Two of these press the rear wheels of an aquarium cleaner's carriage against a wall, so that its front wheels grip the glass. Distances run along the part from its pivot; heights are from the middle of the carriage's frame.
1. The pivot is an upright 3 mm pin through a frame 8 mm thick, which lies between -4 and 4 mm and ends 3.5 mm past the pivot, towards the axle.
2. A 5 mm wheel axle turns at 20 mm and carries a wheel at each end. It must stay upright.
3. A spring pulls with 11 N, at 45 degrees to the part, on a post at 11 mm. The post has a 4.6 mm spigot, 6 mm long, and stands on the top.
4. The wall pushes back on the axle with 6 N.
5. A fixed 3 mm pin, 7 mm behind the pivot and upright through the frame from -15.5 to 16.5 mm, must limit the swing to about 6 degrees each way.
6. Fixed parts lie at -12 and 12 mm.

We need two in the year, for damp air.

An axle with a wheel at each end tips easily in a single plate. I therefore use two, one above and one below the frame, joined by a round post. Each is 7.6 mm thick and they stand 8.4 mm apart, so the axle has bearings over a height of 23.6 mm, with 0.2 mm free at every face.

The joining post is 5.6 mm thick and stands at 11 mm, directly under the spring's pull. Above it a 4.8 mm hole, 6.3 mm deep, takes the spring post's spigot with room for glue.

The limit needs no extra piece. The lower plate runs on past the pivot and has a 4.5 mm hole round the fixed 3 mm pin. That leaves 0.75 mm each way at 7 mm, which is 6.1 degrees. The upper plate ends at the pivot, where its round end stays 1.7 mm clear of the same pin.

This shape, with a slot right through its middle, would need several set-ups to mill. Printed from PA12 powder it is one piece, and the axle runs in its plain 5.3 mm holes.

CAD program (build123d, mm):

```python
"""Arm. Two beams on a post, straddling the link frame; the pivot is at the origin."""

from build123d import *

GRID = 8  # thickness of the frame, and of the room for each plate
KIT_HOLE = 4.8
EDGE = 0.3  # lead-in and edge chamfer of the printed pieces
FLOAT = 0.2  # end play of what turns
AXLE_HOLE = 5.3
LINK_Z = 205.5  # height of the link frame's underside in the aquarium
BEAM_Z = LINK_Z + GRID
TOP_Z = BEAM_Z + GRID
ARM_L = 20  # pivot to rear axle
ARM_TIP = 26
ARM_TAIL = 7  # pivot to stop pin
ARM_T = GRID - 2 * FLOAT
POST_AT = 11
POST_D = 5.6
POST_SPIGOT = 6
STOP_HOLE = 4.5
PIN_HOLE = 3.3
ARM_Z = LINK_Z + GRID / 2
ARM_TOP = TOP_Z - FLOAT

with BuildPart() as arm:
    for z, tail in ((GRID / 2 + FLOAT, 0), (-GRID / 2 - FLOAT - ARM_T, ARM_TAIL)):
        with BuildSketch(Plane.XY.offset(z)):
            with Locations(((ARM_TIP - tail) / 2, 0)):
                SlotCenterToCenter(ARM_TIP + tail, GRID - 2 * FLOAT)
            Circle(PIN_HOLE / 2, mode=Mode.SUBTRACT)
            with Locations((ARM_L, 0)):
                Circle(AXLE_HOLE / 2, mode=Mode.SUBTRACT)
            with Locations((-ARM_TAIL, 0)):
                Circle(STOP_HOLE / 2, mode=Mode.SUBTRACT)
        extrude(amount=ARM_T)
    chamfer(arm.faces().filter_by(Axis.Z).edges(), EDGE)
    with Locations((POST_AT, 0)):
        Cylinder(POST_D / 2, GRID + 2 * FLOAT)
    with Locations((POST_AT, 0, ARM_TOP - ARM_Z)):
        CounterSinkHole(KIT_HOLE / 2, KIT_HOLE / 2 + EDGE, POST_SPIGOT + EDGE, 90)

result = arm.part
```
